Right wing of a 5.6 kg survey drone. Datum: root face and spar axis; x aft, y outboard, mm.

- Chord 455 at the root, from x −240; 191 at y 706.
- An 18 mm beam tube lies on the axis to y 222. At y 234 the beam turns 26° aft, through a 16 mm bend, into a 12 mm tube ending 468 beyond the corner.
- An 8 mm pin enters 18 deep at x −118. A plywood rib and an ABS cap on the root take its load.
- A plate 44 wide and 3 thick reaches y 61, its top 10.5 below the axis.
- Elevon hinge: from x 196, y 267, swept 16°, to y 702. Three nylon hinges, 16 wide with leaves 14 long, sit 30, 225 and 420 along it, let in from below.
- Servo 30 x 30 x 10, in the underside, 23 to 53 ahead of the hinge and 68 to 98 along it; lead to the root, with a plug near it that two fingers must reach.
- A bonded 0.5 mm carbon sheet covers part of the top, about 570 along the span.
- Winglet on two 3 mm rods, 12 deep.
- Lift: 90 N at x 37, y 333.
- Hot sun, dew, changing height.
- 300 a year.

The wing has to be light and hold a beam with a corner in it. Polyurethane foam injected into a mould gives the aerofoil and every pocket in one shot, and 300 a year repay the mould.

The beam cannot be pushed in round its corner, so its channel opens upward and the carbon sheet closes it. Lift then presses the foam floor against the tubes. Only the first 116 mm from the root is a closed hole, drilled after moulding.

Under the sheet, pockets leave a 4 mm floor, ribs of about 7 mm and a wall of at least 4.5 mm beside the channel. Sun and height would build up pressure in them, so each has a 2 mm hole in its floor, which also drains it. A cored cell lightens the thick root.

The pin's hole is 9.4 mm, loose on purpose, because rib and cap carry the pin. Plate, servo and lead go in from below, into open pockets and a groove.

The model, in FreeCAD:

```python
"""Right wing. x runs from the aircraft's nose and y from its centre line: the brief's datum is at x 490, y 215."""

import math
import FreeCAD as App
import Part
from FreeCAD import Vector

SIDES = (-1, 1)
DRAFT = 1.5
EDGE = 1.6  # half of a foam trailing edge
GLUE = 0.1
FAR = 100  # how far a cutter runs out past the skin
BODY_HALF = 180
LEAD_X = (330, 535)
LEAD_SLOT, SLOT_Z = (16, 7), -12.5  # the servo lead's way in at the root: width, height, and z of its middle
ROOT_Y, TIP_Y, TIP_RADIUS, TIP_TURN, TIP_ARC = 215, 921, 40, 75, 52
WING_ROWS = [(ROOT_Y, 250, 705, 24, 25, 1.3, 0.9), (285, 291, 706, 23, 22, 1.3, 0.9), (360, 336, 713, 21, 19, 1.3, 0.9), (450, 390, 731, 19, 16, 1.3, 0.9),
             (550, 449, 758, 17, 14, 1.3, 0.9), (735, 559, 809, 14, 11, 1.3, 0.9), (TIP_Y, 670, 861, 10, 8, 1.3, 0.9), (TIP_Y + TIP_ARC, 704, 875, 7, 7, 1.1, 1.1)]
PANEL = [(362, 361), (532, 303), (783, 887), (681, 917)]
PANEL_LAND, POCKET_FLOOR, POCKET_RIBS, POCKET_RIB_W = 8, 4, (565, 680, 795), 8  # pockets under the panel
BREATHER_D, BREATHER_OFF, BREATHER_Y = 2, 24, (350, *(y + 14 for y in POCKET_RIBS))  # a hole in each pocket's floor vents and drains it
KNEE_Y = 449
KNEE_SWEEP = 26
KNEE_R = 48
KNEE_END = 48
STIFFENER_START = 13
STIFFENER_D = 12
STIFFENER_L = 455
CHANNEL_Y = 330
CHANNEL_WALL = 6
HINGE_AT = (686, 482)
HINGE_SWEEP = 16
ELEVON_END = 917
HINGE_GAP = 1.3
END_GAP = 1.5
HINGES = (30, 225, 420)
LEAF_W = 16
LEAF_L = 14
LEAF_T = 1
LINK_Y = 101
ROD_L = 45
SERVO_ARM = 16
HORN_ARM = 20.5
SERVO_L = 30
SERVO_T = 10
SERVO_NOSE = 8
SERVO_GAP = 3
SERVO_Z = SERVO_ARM - HORN_ARM
GROOVE_SWEEP, GROOVE, GROOVE_TOP = 21, (372, 5), -4  # servo lead
SERVO_PLUG_AT, SERVO_PLUG_Z, PLUG_POCKET = 48, -12, (14, 52, 40)  # its plug stands free between two fingers: from, to and width
DOWELS = (55, 100)
DOWEL_D = 3
DOWEL_IN = 12
SPAR_X = 490
CROSS_X = 372
SPAR_D = 16
SLEEVE_D = 18
SLEEVE_L = 230
PLY, THICK_PLY, CAP_T = 2, 3, 6
GAP = (BODY_HALF + THICK_PLY, ROOT_Y - CAP_T - PLY)  # y where the body ends, and where the wing's plywood rib begins
JOINER_FLAT = 10.5
PIN_D = 8
PIN_L = 26
PITCH_PLAY = 1.4  # the pin's hole is this much wider than the pin
FIX_PLATE = (44, 92)
SLEEVE_SEAT = (SLEEVE_D + GLUE, CHANNEL_Y + 1 - ROOT_Y)
PIN_SEAT = (PIN_D + PITCH_PLAY, PIN_L - CAP_T)
DOWEL_SEAT = DOWEL_D + GLUE
ROOT_CELL = (386, 462, 322, 30)  # cored from the wing's root: from x, to x, to y, height
SERVO_PLUG = (8, 3, 16, 8, 2.54)
X_AXIS, Z_AXIS = Vector(1, 0, 0), Vector(0, 0, 1)
sin, cos, tan = (lambda a, f=f: f(math.radians(a)) for f in (math.sin, math.cos, math.tan))


def between(rows, s):
    """The row at s, on a smooth curve through the given rows that never overshoots them."""
    rates = [[(v - u) / (b[0] - a[0]) for u, v in zip(a, b)] for a, b in zip(rows, rows[1:])]
    slopes = [rates[0], *([2 * p * q / (p + q) if p * q > 0 else 0 for p, q in zip(a, b)] for a, b in zip(rates, rates[1:])), rates[-1]]
    k = min(max(sum(r[0] <= s for r in rows) - 1, 0), len(rows) - 2)
    h = rows[k + 1][0] - rows[k][0]
    t = (s - rows[k][0]) / h
    return [(1 + 2 * t) * (1 - t) ** 2 * a + t * (1 - t) ** 2 * h * p + t * t * (3 - 2 * t) * b + t * t * (t - 1) * h * q
            for a, b, p, q in zip(rows[k], rows[k + 1], slopes[k], slopes[k + 1])][1:]


def height(t, depth, fall):
    """One side of an aerofoil at the fraction t of its chord."""
    crest = 1 / (1 + 2 * fall)
    return depth * math.sqrt(t / crest) * ((1 - t) / (1 - crest)) ** fall + EDGE * math.sqrt(t)


def foil(place, nose, tail, up, down, fall_up, fall_down):
    """An aerofoil section at a station."""
    steps = [(k / 12) ** 2 for k in range(13)]
    line = [(t, height(t, up, fall_up)) for t in steps[::-1]] + [(t, -height(t, down, fall_down)) for t in steps[1:]]
    points = [place.multVec(Vector(nose + (tail - nose) * t, 0, h)) for t, h in line]
    curve = Part.BSplineCurve()
    curve.interpolate(Points=points, Parameters=[float(k) for k in range(len(points))])
    return Part.Wire([curve.toShape(), Part.LineSegment(points[-1], points[0]).toShape()])


def station(s):
    """The place of the section at s along the span, which turns up at the tip."""
    turn = max(s - TIP_Y, 0) / TIP_ARC * TIP_TURN
    return App.Placement(Vector(0, min(s, TIP_Y) + TIP_RADIUS * sin(turn), TIP_RADIUS * (1 - cos(turn))), App.Rotation(X_AXIS, turn))


def oblong(x0, x1, y0, y1):
    """The corners of a rectangle, anticlockwise."""
    return [Vector(x0, y0, 0), Vector(x1, y0, 0), Vector(x1, y1, 0), Vector(x0, y1, 0)]


def rounded(corners, radius, z, grow=0):
    """An outline at z with round corners, which are listed anticlockwise, moved outward by grow."""
    arcs = []
    for before, corner, after in zip(corners[-1:] + corners[:-1], corners, corners[1:] + corners[:1]):
        u, v = (corner - before).normalize(), (after - corner).normalize()
        n, m = Vector(-u.y, u.x, 0), Vector(-v.y, v.x, 0)
        side = math.copysign(1, u.cross(v).z)
        centre = corner - u * (radius * math.tan(u.getAngle(v) / 2)) + n * (side * radius) + Vector(0, 0, z)
        arcs.append([centre - way * (side * radius + grow) for way in (n, (n + m).normalize(), m)])
    edges = []
    for arc, following in zip(arcs, arcs[1:] + arcs[:1]):
        edges += [Part.Arc(*arc).toShape(), Part.LineSegment(arc[2], following[0]).toShape()]
    return Part.Wire(edges)


def drafted(corners, radius, z0, z1, angle=DRAFT):
    """The outline at z0, widening by the draft toward z1."""
    return Part.makeLoft([rounded(corners, radius, z0), rounded(corners, radius, z1, abs(z1 - z0) * tan(angle))], True, True)


def hull(x, radius, corners):
    """A band across x, drawn tight round a circle and some corners, which are listed anticlockwise."""
    first, last = (math.degrees(math.atan2(p[1], p[0]) + way * math.acos(radius / math.hypot(*p))) for p, way in ((corners[0], -1), (corners[-1], 1)))
    turn = (first - last) % 360
    start, middle, end = [Vector(x, radius * cos(a), radius * sin(a)) for a in (last, last + turn / 2, last + turn)]
    sides = Part.makePolygon([end, *(Vector(x, p[0], p[1]) for p in corners), start])
    return Part.Wire([Part.Arc(start, middle, end).toShape(), *sides.Edges])


def hinge_line():
    """On an elevon's hinge: x points aft and y along the hinge, from its inner end."""
    return App.Placement(Vector(HINGE_AT[0], HINGE_AT[1], 0), App.Rotation(Z_AXIS, -HINGE_SWEEP))


def swept(at, sweep):
    """With x pointing outward along a swept line under a wing."""
    return App.Placement(Vector(at[0], at[1], 0), App.Rotation(Z_AXIS, 90 - sweep))


GROOVE_LINE = swept((LEAD_X[1], ROOT_Y), GROOVE_SWEEP)


def bent_line(end, radius, angle):
    """A centre line that comes along x to a corner at the origin, and turns there clockwise by the angle."""
    tangent = radius * tan(angle / 2)
    start, middle, finish = [Vector(-tangent + radius * sin(a), radius * (cos(a) - 1), 0) for a in (0, angle / 2, angle)]
    return Part.Wire([Part.LineSegment(Vector(-end, 0, 0), start).toShape(),
                      Part.Arc(start, middle, finish).toShape(),
                      Part.LineSegment(finish, Vector(end * cos(angle), -end * sin(angle), 0)).toShape()])


def winglet_seat():
    tip = station(TIP_Y + TIP_ARC).Base
    return App.Placement(Vector(WING_ROWS[-1][1], tip.y, tip.z), App.Rotation(X_AXIS, -(90 - TIP_TURN)))


def wing_skin():
    stations = [*range(ROOT_Y, TIP_Y - 90, 40), *(TIP_Y - back for back in (71, 45, 26, 11)), *(TIP_Y + TIP_ARC * k / 5 for k in range(6))]
    return Part.makeLoft([foil(station(s), *between(WING_ROWS, s)) for s in stations], True, False, False, 8)


def elevon_block(behind, inset, bevel, lean):
    """What lies behind the hinge line, between the elevon's ends. Its faces lean away from the chord plane."""
    sections = []
    for z in (-15, 0, 15):
        y0, y1 = HINGE_AT[1] + inset + abs(z) * tan(lean), ELEVON_END - inset - abs(z) * tan(lean)
        x0, x1 = [HINGE_AT[0] + (y - HINGE_AT[1]) * tan(HINGE_SWEEP) + (behind + abs(z) * tan(bevel)) / cos(HINGE_SWEEP) for y in (y0, y1)]
        sections.append(Part.makePolygon([Vector(x0, y0, z), Vector(x0 + FAR, y0, z), Vector(x1 + FAR, y1, z), Vector(x1, y1, z), Vector(x0, y0, z)]))
    return Part.makeLoft(sections, True, True)


def under_wing(place, x0, x1, y0, y1, top, corner=0.5):
    """A pocket in the underside."""
    return drafted(oblong(x0 - GLUE, x1 + GLUE, y0 - GLUE, y1 + GLUE), corner, top, -30).transformed(place.toMatrix())


def hinge_pockets():
    return [under_wing(hinge_line(), -LEAF_L - 1, LEAF_L + 1, y - LEAF_W / 2 - 1, y + LEAF_W / 2 + 1, LEAF_T / 2, 2) for y in HINGES]


def wing_pockets(skin):
    """Lighten the wing under its panel, and leave ribs and a band round the beam."""
    def band(side):
        off = side * (SLEEVE_D / 2 + CHANNEL_WALL)
        x, y = SPAR_X + off, KNEE_Y - off * tan(KNEE_SWEEP / 2)
        return [(x, ROOT_Y), (x, y), (x + (TIP_Y - y) * tan(KNEE_SWEEP), TIP_Y)]

    def polygon(points):
        return Part.Face(Part.makePolygon([Vector(x, y, 0) for x, y in [*points, points[0]]]))

    plan = polygon(PANEL).makeOffset2D(-PANEL_LAND)
    plan = plan.cut(polygon([*band(1), *band(-1)[::-1]]))
    for y in POCKET_RIBS:
        plan = plan.cut(Part.makePlane(10 * FAR, POCKET_RIB_W, Vector(SPAR_X - 5 * FAR, y - POCKET_RIB_W / 2, 0)))
    room = skin.translated(Vector(0, 0, POCKET_FLOOR))
    pockets = []
    for face in plan.Faces:
        middle = face.CenterOfMass
        corners = sorted((v.Point for v in face.Vertexes), key=lambda p: math.atan2(p.y - middle.y, p.x - middle.x))
        pockets.append(drafted(corners, 4, -20, 30, 1).common(room))
    return pockets


def breathers():
    """At the low, inner end of each pocket, ahead of the beam and behind it."""
    return [(SPAR_X + max(y - KNEE_Y, 0) * tan(KNEE_SWEEP) + s * BREATHER_OFF, y) for y in BREATHER_Y for s in SIDES]


def beam_channel():
    """Open to the panel, which closes it: lift presses the channel's floor against the tubes."""
    def section(x, d):
        return hull(x, (d + GLUE) / 2, [(-s * (d / 2 + 30 * tan(DRAFT)), 30) for s in SIDES])

    corner = (SPAR_X, KNEE_Y)
    sleeve = Part.Face(section(CHANNEL_Y - KNEE_Y, SLEEVE_D)).extrude(Vector(GAP[1] + SLEEVE_L + 1 - CHANNEL_Y, 0, 0))
    knee = bent_line(KNEE_END + 1, KNEE_R, KNEE_SWEEP).makePipeShell([section(-KNEE_END - 1, SPAR_D)], True, False)
    stiffener = Part.Face(section(KNEE_END, STIFFENER_D)).extrude(Vector(STIFFENER_START + STIFFENER_L + 1 - KNEE_END, 0, 0))
    return [sleeve.transformed(swept(corner, 0).toMatrix()),
            knee.transformed(swept(corner, 0).toMatrix()),
            stiffener.transformed(swept(corner, KNEE_SWEEP).toMatrix())]


def root_channels():
    """For the fixing plate, the servo's lead, two fingers at its plug, and its socket."""
    x0, x1, width = PLUG_POCKET
    return [under_wing(App.Placement(Vector(SPAR_X, GAP[0] + 1, 0), App.Rotation()), -FIX_PLATE[0] / 2, FIX_PLATE[0] / 2, 0, FIX_PLATE[1], -JOINER_FLAT, 2),
            under_wing(GROOVE_LINE, -8, x0 + 4, -LEAD_SLOT[0] / 2, LEAD_SLOT[0] / 2, SLOT_Z + LEAD_SLOT[1] / 2, 2),
            under_wing(GROOVE_LINE, x0, x1, -width / 2, width / 2, GROOVE_TOP + 1, 4),
            under_wing(GROOVE_LINE, SERVO_PLUG_AT, SERVO_PLUG_AT + SERVO_PLUG[2] + 2, -SERVO_PLUG[0] / 2, SERVO_PLUG[0] / 2, SERVO_PLUG_Z)]


def root_cell():
    """Lightens the thick of the root, between the pin and the fixing plate."""
    x0, x1, end, tall = ROOT_CELL
    cell = drafted(oblong(x0 + 3, x1 - 3, 3 - tall / 2, tall / 2 - 3), 8, 0, end - ROOT_Y + 2)
    return cell.transformed(App.Placement(Vector(0, end, 0), App.Rotation(X_AXIS, 90)).toMatrix())


def wing_moulding():
    servo_y = LINK_Y - SERVO_GAP
    wing = wing_skin()
    cutters = [
        *wing_pockets(wing),
        elevon_block(-HINGE_GAP, -END_GAP, -DRAFT, -DRAFT),
        *hinge_pockets(),
        *root_channels(),
        root_cell(),
        *beam_channel(),
        under_wing(hinge_line(), -ROD_L - SERVO_NOSE, SERVO_L - SERVO_NOSE - ROD_L, servo_y - SERVO_L, LINK_Y + 6, SERVO_Z + SERVO_T / 2),
        under_wing(GROOVE_LINE, SERVO_PLUG_AT + SERVO_PLUG[2], GROOVE[0], -GROOVE[1] / 2, GROOVE[1] / 2, GROOVE_TOP, 1),
    ]
    for cutter in cutters:
        wing = wing.cut(cutter)
    return wing


def make_right_wing():
    wing = wing_moulding()
    outward, down = Vector(0, 1, 0), Vector(0, 0, -1)
    seat = winglet_seat()
    holes = [
        Part.makeCylinder(PIN_SEAT[0] / 2, PIN_SEAT[1], Vector(CROSS_X, ROOT_Y, 0), outward),
        Part.makeCylinder(SLEEVE_SEAT[0] / 2, SLEEVE_SEAT[1], Vector(SPAR_X, ROOT_Y, 0), outward),
        *(Part.makeCylinder(DOWEL_SEAT / 2, DOWEL_IN, seat.multVec(Vector(x, 0, 0)), seat.Rotation.multVec(down)) for x in DOWELS),
        *(Part.makeCylinder(BREATHER_D / 2, FAR, Vector(x, y, 0), down) for x, y in breathers()),
    ]
    for hole in holes:
        wing = wing.cut(hole)
    return wing


result = make_right_wing()
Part.show(result)
```
